- Purpose: carry one driven wheel of a 75 kg skid-steered robot and keep its loads off the gearbox.
- Datum: the chassis side, measured outward along the axle.
- Gearbox shaft: 14 mm, ending at 30, with a 5 × 5 × 20 key centred at 18.
- Bearings: two 25 × 47 × 12, at 8 to 20 and 40 to 52, with a loose spacer between their inner rings. The housing locates the outer bearing.
- Shaft seal: 30 × 47 × 7, at 56 to 63, where the housing ends.
- Wheel: seats at 71 on a 40 mm pilot, four M6 on a 60 mm circle; the two rim webs are 8 thick together. Tyre 220 across, its middle at 55.
- Plug: ribbed, for a 20 mm bore, 8 deep; it closes the axle's outer end against water.
- Four M5 cap screws, heads 8.5 across, on a 70 mm circle behind the wheel seat, must come out with the axle in place.
- Loads: 184 N down, 147 N sideways at the tyre's foot, 28 N m of torque.
- Outdoors, wet. 600 a year.

Bearings, seal and wheel all want true round seats, so this is a turned part. C45 takes the key's pressure: 28 N m at 7 mm radius is 4000 N, on 15 × 2 mm about 133 MPa. Zinc plating keeps off rust; the bearing and seal seats are ground.

The 25 mm journal ends at a 30 mm shoulder at 52, which is also the seal's track. A circlip groove at the inner end holds both bearings and the spacer against it.

The bore is 14 mm with a keyway as far as 34, then 20 to the outer end. The thinnest tube, 25 over 20, lies under the outer bearing. There the skid gives 147 × 110 + 184 × 9 = 17.8 N m, and 17 800 / 906 = 20 MPa in bending; the torque adds 28 000 / 1812 = 15 MPa in shear.

A flange 84 across and 7 thick carries the wheel's four M6 threads. Between them, four 9.5 mm holes let the M5 screws and their key pass. The pilot runs 9 mm, enough to centre both rim webs.

CAD program (build123d, mm):

```python
"""Stub axle."""

import math
from functools import cache
from build123d import *

def ring_of(d, count, start=0):
    return [(d / 2 * math.cos(a), d / 2 * math.sin(a)) for a in (math.radians(start + 360 * k / count) for k in range(count))]


TRACK = 430
K5 = 0.01  # the ground seat of a pressed bearing is so much over its nominal diameter
TUB_HALF = 160
GEAR_SHAFT = 14
GEAR_KEY = 5
GEAR_SCREWS = ring_of(70, 4, 45)
AXLE_BEARING, AXLE_SEAL, AXLE_SEAT, AXLE_SPACER_L = (25, 47, 12), (30, 47, 7), 8, 20  # two 6005, of which the outer one locates the axle, and a DIN 3760 seal
AXLE_CLIP = (23.9, 1.2, 1.3)
HOUSING_L = 63
WHEEL_PILOT, WHEEL_BOLTS, HUB_D, RIM_WEB = 40, ring_of(60, 4), 84, 4
WHEEL_MID = TRACK / 2 - TUB_HALF
RIM_DISH = 20
DOWN = (Align.CENTER, Align.CENTER, Align.MAX)


def level(z):
    return Plane.XY.offset(z)


def at(plane, spots=((0, 0),), way=1):
    """Places on a plane, their z along its normal or, with way = -1, against it."""
    return [plane.location * Location((*spot, 0), (0 if way > 0 else 180, 0, 0)) for spot in spots]


def holes(seats, d, depth):
    with Locations(*seats):
        Cylinder(d / 2, depth, align=DOWN, mode=Mode.SUBTRACT)


def block(x, y, z, mode=Mode.ADD):
    """A box between two values of each of x, y and z."""
    with Locations((sum(x) / 2, sum(y) / 2, sum(z) / 2)):
        Box(abs(x[1] - x[0]), abs(y[1] - y[0]), abs(z[1] - z[0]), mode=mode)


def across(size):
    return -size / 2, size / 2


def chamfered(profile):
    """A turned profile of (diameter, z) or (diameter, z, chamfer) as plain (radius, z) corners."""
    points, out = [Vector(p[0] / 2, p[1]) for p in profile], []
    for k, (p, corner) in enumerate(zip(points, profile)):
        neighbours = points[k - 1], points[(k + 1) % len(points)]
        out += [p + (q - p).normalized() * corner[2] for q in neighbours] if len(corner) > 2 else [p]
    return [(p.X, p.Y) for p in out]


def turned(profile, mode=Mode.ADD):
    with BuildSketch(Plane.XZ) as section:
        Polygon(*chamfered(profile), align=None)
    revolve(section.sketch, Axis.Z, mode=mode)


OUTER_BEARING_Z = AXLE_SEAT + AXLE_BEARING[2] + AXLE_SPACER_L
AXLE_SHOULDER = OUTER_BEARING_Z + AXLE_BEARING[2]
KEYWAY_END = 34
RIM_SPLIT = WHEEL_MID + RIM_DISH
HUB_FACE, AXLE_END, AXLE_JOURNAL = RIM_SPLIT - RIM_WEB, RIM_SPLIT + RIM_WEB + 1, AXLE_BEARING[0] + K5
AXLE_PROFILE = [
    (GEAR_SHAFT, 4, 0.5), (AXLE_JOURNAL, 4, 0.7), (AXLE_JOURNAL, AXLE_SEAT - AXLE_CLIP[2]), (AXLE_CLIP[0], AXLE_SEAT - AXLE_CLIP[2]), (AXLE_CLIP[0], AXLE_SEAT), (AXLE_JOURNAL, AXLE_SEAT),
    (AXLE_JOURNAL, AXLE_SHOULDER), (AXLE_SEAL[0], AXLE_SHOULDER, 0.7), (AXLE_SEAL[0], HOUSING_L + 1), (HUB_D, HOUSING_L + 1, 0.5), (HUB_D, HUB_FACE, 0.5),
    (WHEEL_PILOT - 0.06, HUB_FACE), (WHEEL_PILOT - 0.06, AXLE_END, 1), (20, AXLE_END, 0.5), (20, KEYWAY_END), (GEAR_SHAFT, KEYWAY_END),
]
KEYWAY_TOP = GEAR_SHAFT / 2 + 2.3  # DIN 6885


@cache
def make_stub_axle():
    with BuildPart() as axle:
        turned(AXLE_PROFILE)
        block((0, KEYWAY_TOP), across(GEAR_KEY), (0, KEYWAY_END + 1), Mode.SUBTRACT)
        holes(at(level(HUB_FACE), WHEEL_BOLTS), 6, HUB_FACE - HOUSING_L - 1)
        holes(at(level(HUB_FACE), GEAR_SCREWS), 9.5, HUB_FACE - HOUSING_L - 1)  # for the screws behind
    return axle.part


result = make_stub_axle()
```
